The centre body of a cargo multicopter is two flat plates, 84 mm apart inside, with the arms clamped between them. This part closes one long side and ties the plates' edges together. Two arm axes meet at the waist, 150 mm from the body's centreline, and each runs off at 12° to it, so the side has a 24° kink. The plates are 630 mm long, half on each side of the waist, and end 78 mm outside the arm axes. Both have 5 mm holes 63.5 mm outside each axis, at 65, 190 and 315 mm from the waist. The arm clamps reach 45 mm out from the axis. Clamps and through bolts carry the arm loads. It is used outdoors; twenty are needed a year.

With the main loads in the clamps, this can be thin sheet: 1.5 mm 5052, laser-cut, bent and powder coated. A channel 84 mm high fills the gap between the plates, and its two 22 mm flanges give the rivets a flat seat on each.

The flanges point inward. With the web's outer face 76 mm from the arm axis they end at 54 mm, which leaves 9 mm to the clamps.

The difficulty is the kink, because a flanged channel can't fold sideways without tearing or buckling its flanges. I stop the flanges 45 mm short of the waist on both sides and let only the web run through. The web is then a plain strip there and takes the 24° in one press-brake bend, with the same 1.5 mm inside radius as the flanges. One piece runs the whole side, with no joint at the waist.

The strip also has to close the side at the bend. If it ended where the flange bends begin, it would be only 78 mm high and leave a 3 mm slot at each plate, 58 mm long from flange end to flange end, where rain can get in. So I make it 83 mm high there, with a 2 mm wide relief cut beside each flange end so that the flanges still fold freely. That still leaves 0.5 mm at each plate and the four relief cuts open, so once the plates are riveted on, a bead of sealant runs along both edges of the strip and over the cuts.

The part in CadQuery (millimetres):

```python
"""Side beam. A channel, kinked at the waist to follow both arms; its origin is the body's centre."""

from math import cos, radians, sin
import cadquery as cq

SPLAY = 12  # of each long arm from the fore-and-aft line
WAIST_X = 150  # where the axes of a front and a rear arm meet
RIVET_HOLE = 5
CLAMP_H = 42
BEAM_T, BEAM_R, BEAM_FLANGE = 1.5, 1.5, 22
SIDE_BEAM_OFFSET = 76  # outer face from the arm's axis
SIDE_BEAM_S = (45, 334)  # its flanges along the arm
SIDE_RIVET_S = (65, 190, 315)
BEAM_RIVET_IN = 12.5
SIDE_STRIP_H, SIDE_RELIEF_W = 83, 2  # the web at the waist, and the relief cut beside each flange end


def on_arm(s, out, sx=1, sy=1):
    """Plan position of the point s along a long arm and out to its outer side."""
    a = radians(SPLAY)
    return sx * (WAIST_X + s * sin(a) + out * cos(a)), sy * (s * cos(a) - out * sin(a))


def bent_web(s, half_height):
    """The web from the waist to s along both arms, bent at the waist."""
    outer, inner = SIDE_BEAM_OFFSET, SIDE_BEAM_OFFSET - BEAM_T
    outer_kink, inner_kink = [(WAIST_X + out / cos(radians(SPLAY)), 0) for out in (outer, inner)]
    return (
        cq.Workplane("XY")
        .polyline([
            on_arm(s, outer, 1, -1), outer_kink, on_arm(s, outer),
            on_arm(s, inner), inner_kink, on_arm(s, inner, 1, -1),
        ])
        .close()
        .extrude(half_height, both=True)
        .edges(cq.selectors.NearestToPointSelector((*outer_kink, 0)))
        .fillet(BEAM_R)
        .edges(cq.selectors.NearestToPointSelector((*inner_kink, 0)))
        .fillet(BEAM_R + BEAM_T)
    )


bend = BEAM_R + BEAM_T
knee, inside = CLAMP_H - bend, CLAMP_H - BEAM_T
start, end = SIDE_BEAM_S
along = cq.Vector(sin(radians(SPLAY)), cos(radians(SPLAY)), 0)

# x runs inwards from the outer face of the web
channel = (
    cq.Workplane(cq.Plane((*on_arm(start, SIDE_BEAM_OFFSET), 0), (-along.y, along.x, 0), along))
    .moveTo(BEAM_FLANGE, -CLAMP_H)
    .lineTo(bend, -CLAMP_H)
    .tangentArcPoint((0, -knee), relative=False)
    .lineTo(0, knee)
    .tangentArcPoint((bend, CLAMP_H), relative=False)
    .lineTo(BEAM_FLANGE, CLAMP_H)
    .lineTo(BEAM_FLANGE, inside)
    .lineTo(bend, inside)
    .tangentArcPoint((BEAM_T, knee), relative=False)
    .lineTo(BEAM_T, -knee)
    .tangentArcPoint((bend, -inside), relative=False)
    .lineTo(BEAM_FLANGE, -inside)
    .close()
    .extrude(end - start)
)

beam = (
    channel.union(channel.mirror("XZ"))
    .union(bent_web(end, knee))
    .union(bent_web(start - SIDE_RELIEF_W, SIDE_STRIP_H / 2))  # sealant closes the rest, once the plates are on
    .copyWorkplane(cq.Workplane("XY", origin=(0, 0, CLAMP_H)))
    .pushPoints([on_arm(s, SIDE_BEAM_OFFSET - BEAM_RIVET_IN, 1, sy) for sy in (-1, 1) for s in SIDE_RIVET_S])
    .hole(RIVET_HOLE)
)

result = beam
```
